Nylon brackets sit on a drone's 18 mm aluminium arms. Each bracket's sleeve ends in a slit collar, and your part squeezes that collar onto the tube so that it neither slides nor turns.

From the tube's axis: the collar is 20.9 mm outside and 18.3 mm inside, with two opposite slits 2 mm wide. Its seat is 8.2 mm long and ends at a shoulder of 23 or 25 mm. Below the seat, the bracket's strut starts 20.5 mm from the axis; the sides and top are open.

When the aircraft lands on one leg, 220 N acts 13.5 mm to the side of the arm. Two of your parts share those 3 N m, so each must hold 1.5. Crews undo it outdoors with pocket tools, and it must not mark the tube. We build 50 aircraft a year with nine on each: 450 pieces.

Torque sets the clamping force. With friction of 0.2 and two halves pressing at 9 mm radius, 1.5 N m needs 1,500 / (0.2 × 2 × 9) = 420 N. One M3 screw gives that with plenty in hand.

The ring is milled from 6061-T6 bar: 8 mm wide to suit the seat, bored to 21 mm so that it slips over the collar, and 26 mm outside. That leaves a 2.5 mm wall, which bends as the screw draws it in.

To grip, the ring must take up 0.1 mm on its own diameter and 0.3 mm in the collar, about 1.3 mm of circumference. The gap between its ears is 4.4 mm, so it never closes first.

The ears are 14 mm wide over both and end 20 mm below the axis, just clear of the strut. The screw crosses them at 15.5 mm, through a clear hole in one and a 4.8 mm thread in the other, so there is no loose nut.

The model, in CadQuery:

```python
"""Clamp ring."""

import cadquery as cq

CLEAR = {2: 2.4, 2.5: 2.9, 3: 3.4}  # ISO 273 medium
RING_D = 26
RING_W = 8
RING_EAR_W = 14
RING_EAR_Z = -20
RING_GAP = 4.4
RING_SCREW_Z = -15.5
RING_FILLET = 2.2
RING_SEAT_D = 21

# Seen along the arm, without its bore and gap.
ear = cq.Workplane("XY").box(RING_W, RING_EAR_W, -RING_EAR_Z).translate((0, 0, RING_EAR_Z / 2))
ring = (
    cq.Workplane("YZ")
    .workplane(offset=-RING_W / 2)
    .circle(RING_D / 2)
    .extrude(RING_W)
    .union(ear)
    .edges("|X")
    .filter(lambda e: e.Center().z < -1)
    .fillet(RING_FILLET)
)

seat = cq.Workplane("YZ").circle(RING_SEAT_D / 2).extrude(RING_W, both=True)
gap = cq.Workplane("XY").workplane(offset=RING_EAR_Z).rect(RING_W, RING_GAP).extrude(-RING_EAR_Z)

screw = cq.Workplane("XZ", origin=(0, 0, RING_SCREW_Z))
clearance = screw.circle(CLEAR[3] / 2).extrude(RING_EAR_W / 2)
thread = cq.Workplane("XZ", origin=(0, 0, RING_SCREW_Z)).circle(3 / 2).extrude(-RING_EAR_W / 2)

result = ring.cut(seat).cut(gap).cut(clearance).cut(thread)
```
